Frame and wiring of a 195 g maze robot, with a 2.54 grid for students' additions. Datum: axle's middle; x rearward, y right, mm.

- Motors: 12 wide at x 0, from |y| 34 outward, sunk through it. Mounts at y ±42.6: M2 at x ±14.5, pegs 2.3 at ±19.
- Castor: M2 at (−127, ±10.5).
- Ranger backs: (−110, 0) facing ahead, (−97.5, ±31) at 45°, (−64.5, ±39) sideways. From each back: M2 7 forward, ±8.2 across; pegs 2.3 at 3.7, ±10.4; connector 10.1 x 6 from 1.2.
- Battery: 2.2 screws at (3, 26.5), (3, −12.5); plug 7.4 x 10.4 at (10.6, 23).
- Controller (−24.5, 0), 2 x 15 pins; driver (−46.1, −2.5), 2 x 8; rows along y, 15.24 apart.
- Button (6.8, −26.6), four legs of 0.5 x 1, 12.5 x 5 apart. Switch (−24.5, 11), three legs of 1.2 x 0.4, 4.7 apart in y.

Place freely: eight XH sockets at 2.54 (six 3-way, two 2-way), three surface-mount sockets, and two capacitors with leads 2.5 apart. Wheels begin at |y| 59; corners stay within 160. Yearly: 20.

One board can be both frame and wiring, so I take a standard Eurocard in FR4, 160 x 100 x 1.6, etched, drilled and routed by a prototype service. With 25 behind the axle its front corners lie 144 from the datum, inside the 160 allowed, and its edges stay 9 short of the wheels.

Each motor gets an open notch 12.4 wide that starts at |y| 33.2, with corners of radius 1 for the router. The ranger connectors drop through slots of 10.7 x 6.6, and the battery plug through one of 8.6 x 11.6.

Pegs of 2.3 get holes of 2.5, close enough to set toe and aim. M2 screws get 2.2. Header and socket pins get 1.0, the thicker legs of the button 1.2 and those of the switch 1.6. The students' grid holes are plated like vias and aren't drawn in the solid.

CAD program (CadQuery, mm):

```python
"""Chassis board. x and y run from the axle's middle; z = 0 is the board's underside, 5 below the axle, and z points up."""

import cadquery as cq

BOARD_L, BOARD_W, BOARD_T = 160, 100, 1.6
BOARD_REAR = 25  # rear edge behind the axle
BOARD_Z = 16  # underside above the floor
BOARD_X, DECK_Z = BOARD_REAR - BOARD_L / 2, BOARD_Z + BOARD_T
PITCH = 2.54
PIN_HOLE = 1.0
NOTCH_W, NOTCH_Y, ROUTER_R = 12.4, 33.2, 1  # notch that sinks each motor
M2_CLEAR = 2.2
PEG_HOLE = 2.5
BRACKET_Y = 42.6
BRACKET_HOLES = 29
PEGS_APART = 38
WINDOW_W = 10.1
RANGER_WALL = 1.2
RANGER_BOARD_T = 1.2
FRONT_X, DIAGONAL_AT, SIDE_AT, RANGER_STEP = -110, (-97.5, 31), (-64.5, 39), 45
PORT_PLAY = 0.3
SEAT_SCREW_AT = (8.2, 7)
SEAT_PEG_AT = (10.4, 3.7)
CASE_AT = (3, 7)
CASE_SCREWS = 39
CASE_CLEAR = 2.4
LEAD_SLOT_AT, LEAD_SLOT = (10.6, 23), (8.6, 11.6)  # passes the battery's plug with its latch, 7.4 x 10.4
NANO_X = BOARD_X + 12 * PITCH
NANO_PINS = 15
BAR_H = PITCH
HEADER_H = 3.5  # lifts a mini-B plug's 10.6 x 8.5 grip over the right bracket's foot
MODULE_ROWS = 6 * PITCH
DRIVER_AT = (BOARD_X + 3.5 * PITCH, -PITCH)
DRIVER_PINS = 8
DRIVER_Z = DECK_Z + BAR_H  # on two header strips, clear of the chassis' copper
BUTTON_AT = (6.8, -26.6)
BUTTON_PINS = (12.5, 5)
BUTTON_HOLE = 1.2
SWITCH_AT = (NANO_X, 11)
SWITCH_PITCH = 4.7
SWITCH_HOLE = 1.6
RADIAL_Y, RADIALS_APART, RADIAL_PITCH, RADIAL_HOLE = -16.8, 5.5, 2.5, 0.8
CASTOR_X = -127
CASTOR_SCREWS = 21
XH = dict(pitch=PITCH, margin=2.45, wall=0.6, high=6.1, deep=7, lead=2.2, out=2.3, keyed=True)
PH = dict(pitch=2, margin=1.95, wall=0.6, high=4.8, deep=6, lead=1.6, out=2, keyed=True)


def grid(column, row):
    """A place in pitches from the board's middle; the prototyping holes lie at whole columns and half rows, and some sockets between them."""
    return BOARD_X + column * PITCH, row * PITCH


def under(x, y, angle):
    """The place of a part that hangs under the chassis."""
    return cq.Location((x, y, BOARD_Z), (0, 0, 1), angle) * cq.Location((0, 0, 0), (0, 1, 0), 180)


def ways_x(family, ways):
    return [(k - (ways - 1) / 2) * family["pitch"] for k in range(ways)]


def spots(place, points):
    """Points of a part, as x and y on the chassis."""
    return [(place * cq.Location((x, y, 0))).toTuple()[0][:2] for x, y in points]


def pin_rows(count):
    return [(s * MODULE_ROWS / 2, (k - (count - 1) / 2) * PITCH) for s in (-1, 1) for k in range(count)]


SIDES = [cq.Location((0, 0, 0), (0, 0, 1), angle) for angle in (0, 180)]
BRACKETS = [side * cq.Location((0, -BRACKET_Y, DECK_Z)) for side in SIDES]
SEATS = [cq.Location((x, y, 0), (0, 0, 1), 180 - k * RANGER_STEP) for k, (x, y) in enumerate(
    [(SIDE_AT[0], -SIDE_AT[1]), (DIAGONAL_AT[0], -DIAGONAL_AT[1]), (FRONT_X, 0), DIAGONAL_AT, SIDE_AT])]
RANGER_SOCKETS = [under(*grid(-5, -3.5), 180), under(*grid(-8, -9.5), 90), under(*grid(-12, 0.5), 90), under(*grid(-8, 9.5), 90), under(*grid(-5, 3.5), 0)]
MOTOR_SOCKETS = [under(*grid(4, -2.25), 180), under(*grid(4, 0.25), 0)]  # their legs are covered by the driver
CHARGE_SOCKET = under(grid(2.5, 0)[0], 40, 0)  # its mouth is at the right edge, and the side ranger and its ear cover its legs
SWITCH = under(*SWITCH_AT, -90)
NANO = cq.Location((NANO_X, 0, DECK_Z + HEADER_H))
DRIVER = cq.Location((*DRIVER_AT, DRIVER_Z))
BUTTON = cq.Location((*BUTTON_AT, DECK_Z))
BRACKET_SCREWS = [(s * BRACKET_HOLES / 2, 0) for s in (-1, 1)]
BRACKET_PEGS = [(s * PEGS_APART / 2, 0) for s in (-1, 1)]
CASTOR_HOLES = [(0, s * CASTOR_SCREWS / 2) for s in (-1, 1)]
CASE_HOLES = [(0, s * CASE_SCREWS / 2) for s in (-1, 1)]
SEAT_HOLES, SEAT_PEGS = [[(s * x, y) for s in (-1, 1)] for x, y in (SEAT_SCREW_AT, SEAT_PEG_AT)]
BUTTON_LEGS = [(s * BUTTON_PINS[0] / 2, t * BUTTON_PINS[1] / 2) for t in (-1, 1) for s in (-1, 1)]
SWITCH_LEGS = [(k * SWITCH_PITCH, 0) for k in (-1, 0, 1)]
RADIAL_LEADS = [(NANO_X + (s * RADIALS_APART + t * RADIAL_PITCH) / 2, RADIAL_Y) for s in (-1, 1) for t in (-1, 1)]
PORT_SLOT = (WINDOW_W + 2 * PORT_PLAY, RANGER_BOARD_T + PH["high"] + 2 * PORT_PLAY)
PORT_Y = RANGER_WALL + (RANGER_BOARD_T + PH["high"]) / 2


def rounded_block(length, width, radius):
    """A block as thick as the board, with rounded corners."""
    return cq.Workplane("XY").rect(length, width).extrude(BOARD_T).edges("|Z").fillet(radius).val()


def chassis_blank():
    """The Eurocard with its motor notches and the slots for the rangers' and the battery's plugs."""
    blank = cq.Workplane("XY").center(BOARD_X, 0).rect(BOARD_L, BOARD_W).extrude(BOARD_T)
    notch = rounded_block(NOTCH_W, BOARD_W - 2 * NOTCH_Y, ROUTER_R)
    for side in SIDES:
        blank = blank.cut(notch.moved(side * cq.Location((0, BOARD_W / 2, 0))))
    port = rounded_block(*PORT_SLOT, ROUTER_R / 2)
    for seat in SEATS:
        blank = blank.cut(port.moved(seat * cq.Location((0, PORT_Y, 0))))
    return blank.cut(rounded_block(*LEAD_SLOT, ROUTER_R).moved(cq.Location((*LEAD_SLOT_AT, 0))))


def chassis_screw_holes():
    """x, y and diameter."""
    m2 = [p for place in BRACKETS for p in spots(place, BRACKET_SCREWS)] + [p for seat in SEATS for p in spots(seat, SEAT_HOLES)]
    m2 += spots(cq.Location((CASTOR_X, 0, 0)), CASTOR_HOLES)
    return [(*p, M2_CLEAR) for p in m2] + [(*p, CASE_CLEAR) for p in spots(cq.Location((*CASE_AT, 0)), CASE_HOLES)]


def chassis_peg_holes():
    return [p for place in BRACKETS for p in spots(place, BRACKET_PEGS)] + [p for seat in SEATS for p in spots(seat, SEAT_PEGS)]


def socket_pins(place, family, ways):
    return spots(place, [(x, 0) for x in ways_x(family, ways)])


pins = spots(NANO, pin_rows(NANO_PINS)) + spots(DRIVER, pin_rows(DRIVER_PINS)) + socket_pins(CHARGE_SOCKET, XH, 3)
pins += [p for place in RANGER_SOCKETS for p in socket_pins(place, XH, 3)] + [p for place in MOTOR_SOCKETS for p in socket_pins(place, XH, 2)]
board = (
    chassis_blank()
    .faces(">Z").workplane(origin=(0, 0, BOARD_T))
    .pushPoints(pins).hole(PIN_HOLE)
    .pushPoints(spots(SWITCH, SWITCH_LEGS)).hole(SWITCH_HOLE)
    .pushPoints(spots(BUTTON, BUTTON_LEGS)).hole(BUTTON_HOLE)
    .pushPoints(RADIAL_LEADS).hole(RADIAL_HOLE)
)
for x, y, d in chassis_screw_holes():
    board = board.pushPoints([(x, y)]).hole(d)
board = board.pushPoints(chassis_peg_holes()).hole(PEG_HOLE)

result = board
```
